Each driven wheel of a robotic mower turns on one of these, so we need 60,000 a year. Measure everything along the shaft from the back of the gear housing, in mm.

Two ball bearings, 10 × 26 × 8, sit at 3 to 11 and 22 to 30. Between them, at 12 to 21, is a steel gear with a 12.00 bore and two flats 10.4 apart; it goes on from the inner end. A lip seal for 10 mm runs at 31.5 to 38.5. The wheel's steel hub has a pocket from 44 to 58, 10.05 across with flats 8.0 apart, and then a 2.5 end wall with a 6.4 hole. An M6 lock nut, up to 8 high, holds it over a 1.6 washer.

The wheel's load acts at 52: 265 N in a shock, with 4.5 N m of torque. Beyond the seal it meets rain, soil and fertiliser.

The shock bends the shaft most at the outer bearing: 265 N × 26 mm over 98 mm³ gives 70 MPa, and with the torque about 80. A 10 mm shaft in stainless 303 carries that, resists the wet outside the seal, and turns and mills cleanly.

Between the bearings I leave a 12 mm collar, 11 mm long, whose ends locate both inner rings. The gear's flats are milled into it but stop 1 mm short of the outer end, so the gear has a shoulder to seat on. The collar is 0.03 mm over the gear's bore, for a light press. Its flats are 10.25 mm apart. At 10.4 mm, the same as the gear's, they would leave nothing for scatter and could jam the press; the press on the round part still holds the gear without play.

The wheel's flats are 7.85 mm apart, which leaves 0.15 mm for scatter in milling and in the hub. At 58 mm the shaft steps down to an M6 thread. The nut clamps the hub's end wall against that step, so the wheel sits firmly in spite of the play. The journals get 0.006 mm of interference in the bearings. If the shaft kept that size almost to the thread, the outer bearing would be pressed over the seal's track and could score it. So it comes down to 9.98 mm from 30 mm outward, and the bearing slides freely up to its seat.

The model, in build123d:

```python
"""Wheel shaft."""

import math
from build123d import *

CUT = Mode.SUBTRACT
SIDES = (-1, 1)  # the two opposite flats of each seat
WALL = 3.0
CASE_DEEP = 22
BEARING_D = 10
BEARING_W = 8
GEAR_Z = 12
GEAR_WIDE = 9
GEAR_SEAT = 12
GEAR_FLATS = 10.4
SEAT_FLATS = GEAR_FLATS - 0.15  # the play takes up the scatter of the milled flats and the gear's bore
HUB_FROM, HUB_TO, HUB_FLATS, SHAFT_END, SHAFT_THREAD = 42, 58, 8, 71, 6
SHAFT_FLATS = HUB_FLATS - 0.15  # the play takes up the scatter of the milled flats and the sintered pocket


def loop(corners, z=0):
    """A closed wire through corners (x, y, radius)."""
    spots, edges, ends = [Vector(c[0], c[1], z) for c in corners], [], []
    for k, (spot, corner) in enumerate(zip(spots, corners)):
        back, ahead = (spots[k - 1] - spot).normalized(), (spots[(k + 1) % len(spots)] - spot).normalized()
        radius, half = corner[2] if len(corner) > 2 else 0, math.radians(back.get_angle(ahead)) / 2
        reach = radius / math.tan(half)
        ends.append((spot + back * reach, radius and spot + (back + ahead).normalized() * (radius / math.sin(half) - radius), spot + ahead * reach))
    for k, (start, middle, end) in enumerate(ends):
        edges += [Edge.make_three_point_arc(start, middle, end)] if middle else []
        edges.append(Edge.make_line(end, ends[(k + 1) % len(ends)][0]))
    return Wire(edges)


def block(x0, x1, y0, y1, z0, z1):
    return Solid.make_box(x1 - x0, y1 - y0, z1 - z0, Plane((x0, y0, z0)))


def turned(profile):
    """A solid of revolution about z from corners (r, z, radius)."""
    return Solid.revolve(Face(Plane.XZ.location * loop(profile)), 360, Axis.Z)


def shaft_profile():
    """Radius and z from the threaded end to the inner end. The nut clamps the end wall of the wheel's steel hub onto the shoulder."""
    thread, journal, seat, inner = SHAFT_THREAD / 2, BEARING_D / 2 + 0.003, GEAR_SEAT / 2 + 0.015, WALL + BEARING_W
    track, outer = BEARING_D / 2 - 0.01, CASE_DEEP + BEARING_W  # the outer bearing slides over the seal's track to its seat
    return [(thread - 0.8, SHAFT_END), (thread, SHAFT_END - 0.8), (thread, HUB_TO + 2.2), (thread - 0.7, HUB_TO + 2.2), (thread - 0.7, HUB_TO), (track - 0.5, HUB_TO), (track, HUB_TO - 1.5),
            (track, outer), (journal, outer), (journal, CASE_DEEP), (seat, CASE_DEEP), (seat, inner + 0.4), (seat - 0.4, inner), (journal, inner), (journal, WALL + 0.5), (journal - 0.5, WALL)]


with BuildPart() as shaft:
    add(turned([(0, SHAFT_END), *shaft_profile(), (0, WALL)]))
    add([block(s * 5.5 + s * flats / 2 - 5.5, s * 5.5 + s * flats / 2 + 5.5, -8, 8, z0, z1) for s in SIDES for flats, z0, z1 in ((SEAT_FLATS, GEAR_Z - 2, GEAR_Z + GEAR_WIDE), (SHAFT_FLATS, HUB_FROM, HUB_TO))], mode=CUT)

result = shaft.part
```
